A lift trolley is guided sideways by four acetal blocks that run in two upright rails. Welded and folded sheet never comes out exact, so the fitter needs a way to set the play at each block.

The blocks are 30 wide, 50 tall and 23 mm thick. Each is held to the trolley's side by two M5 screws, 26 mm apart on its upright centre line. From the trolley's inner face to the rail's web there are nominally 25.5 mm, give or take 1 mm, and 0.5 mm of play should remain. Side force on one block is about 100 N, from the film's pull and the roll's off-centre weight. The setting must not creep with time. Four places a machine, 1,600 a year.

25.5 - 23 - 0.5 leaves 2 mm to fill, and 1 to 3 mm over the tolerance. A packing plate behind the block does it. Steel sheet is bought to thickness and does not creep under the screws as plastic would. The drawn plate is the nominal 2 mm; the same outline is also cut from 1, 1.5, 2.5 and 3 mm sheet. Steps of 0.5 mm bring the play to within 0.25 mm of its target.

The outline copies the block, 30 x 50 mm, so the acetal is backed over its whole face and 100 N presses it with less than 0.1 N/mm². Corners are rounded 2 mm for the fitter's fingers. Two 5.5 mm holes, 26 mm apart, let the block's own screws pass. Laser cutting suits five thicknesses of one shape, and zinc plating adds next to nothing to the thickness.

The model, in build123d:

```python
"""Slider shim."""

from build123d import *

CLEAR = {3: 3.4, 4: 4.5, 5: 5.5, 6: 6.6, 8: 9, 10: 11, 12: 13.5}  # clearance holes by thread
SLIDER = (30, 23, 50)
SLIDER_PITCH = 26
SHIM_T = 2  # nominal; the fitter takes 1 to 3, for 0.5 between slider and rail


def side(y):
    """x and z at that y; it looks toward -y."""
    return Plane.XZ.offset(-y)


def outline(plane, *points, grow=0):
    """A sketch through points; a third number rounds that corner."""
    with BuildSketch(plane) as sketch:
        Polygon(*[p[:2] for p in points], align=None)
        for p in points:
            if len(p) > 2:
                fillet(sketch.vertices().sort_by_distance(p[:2])[0], p[2])
        if grow:
            offset(amount=grow, kind=Kind.INTERSECTION)
    return sketch.sketch


def oblong(plane, a, b, r=0):
    """A rectangle from a[0] to a[1] and from b[0] to b[1]."""
    return outline(plane, *[(u, v, r) if r else (u, v) for u, v in ((a[0], b[0]), (a[1], b[0]), (a[1], b[1]), (a[0], b[1]))])


def both(size, middle=0):
    return middle - size / 2, middle + size / 2


def rounds(plane, d, *places):
    with BuildSketch(plane) as sketch:
        with Locations(*places):
            Circle(d / 2)
    return sketch.sketch


def pierce(sketch, depth=3000):
    """Cuts the sketch out, depth to both sides of its plane."""
    extrude(sketch, depth, both=True, mode=Mode.SUBTRACT)


with BuildPart() as shim:
    extrude(oblong(side(0), both(SLIDER[0]), both(SLIDER[2]), 2), SHIM_T)
    pierce(rounds(side(0), CLEAR[5], *[(0, z) for z in both(SLIDER_PITCH)]))

result = shim.part
```
